A cover is needed for the wiring window at the rear of a steel terminal box, so that nobody in the generator set's engine room can touch the 400 V terminals inside without a tool. The box measures 153 × 614 mm over bends of 4 mm outside radius; from the middle of its rear face the window reaches 54.5 mm to each side and 282 mm up and down, and M4 threads lie at ±63 mm across, at heights of −270, 0 and 270 mm. It carries no load beyond a hand leaning on it, sits in warm moving air, comes off only for work on the outlets, and is made 300 times a year.

All this cover has to do is close a window and need a tool to remove. A flat plate of 2 mm DC01, laser cut and powder coated, is enough: the box's folded rim already keeps the joint flat, so the lid needs no folds of its own.

It measures 145 × 606 mm, which is the flat of the box between its bends. Any larger, and its edges would stand off over the curves. It laps the window by 18 mm at the sides and 21 mm at the ends, so no finger finds a gap.

Six holes of 4.5 mm match the threads and give the M4 screws 0.25 mm of play all round. They lie along the two long sides, where the lap is held every 270 mm. The corners are rounded to 4 mm.

CAD program (build123d, mm):

```python
"""Back box lid."""

from build123d import *

def both(half, middle=0):
    return middle - half, middle + half


def row(count, pitch, middle=0):
    return [middle + (k - (count - 1) / 2) * pitch for k in range(count)]


def grid(us, vs):
    return [(u, v) for u in us for v in vs]


SHEET = 2  # canopy and cabinet sheet, bent to an inside radius of one thickness
BEND = 2 * SHEET  # outside radius of such a bend
THROUGH = both(SHEET + 1)  # a cut through one sheet
CLEAR = {4: 4.5, 5: 5.5, 6: 6.6, 8: 9, 10: 11, 12: 13.5, 16: 17.5}
BACK_BOX = (153, 614, 135)
BACK_LID_SCREWS = grid(both(63), row(3, 270))
WAY = {"x": (1, 0, 0), "y": (0, 1, 0), "z": (0, 0, 1), "-x": (-1, 0, 0), "-y": (0, -1, 0), "-z": (0, 0, -1)}


def circles(d, *centres, bore=0):
    with BuildSketch() as face:
        with Locations(*(centres or [(0, 0)])):
            Circle(d / 2)
            if bore:
                Circle(bore / 2, mode=Mode.SUBTRACT)
    return face.sketch


def rectangles(wide, high, *centres, r=0):
    with BuildSketch() as face:
        with Locations(*(centres or [(0, 0)])):
            if r:
                RectangleRounded(wide, high, r)
            else:
                Rectangle(wide, high)
    return face.sketch


def prism(axis, span, sketch, mode=Mode.ADD):
    """Extrudes a sketch along an axis, between two coordinates."""
    start, end = sorted(span)
    plane = {"x": Plane.YZ.offset(start), "y": Plane.XZ.offset(-start), "z": Plane.XY.offset(start)}[axis]
    extrude(plane * sketch, amount=end - start, dir=WAY[axis], mode=mode)


def cut(axis, span, sketch):
    prism(axis, span, sketch, Mode.SUBTRACT)


with BuildPart() as part:
    prism("y", (-SHEET, 0), rectangles(BACK_BOX[0] - 2 * BEND, BACK_BOX[1] - 2 * BEND, r=4))
    cut("y", THROUGH, circles(CLEAR[4], *BACK_LID_SCREWS))

result = part.part
```
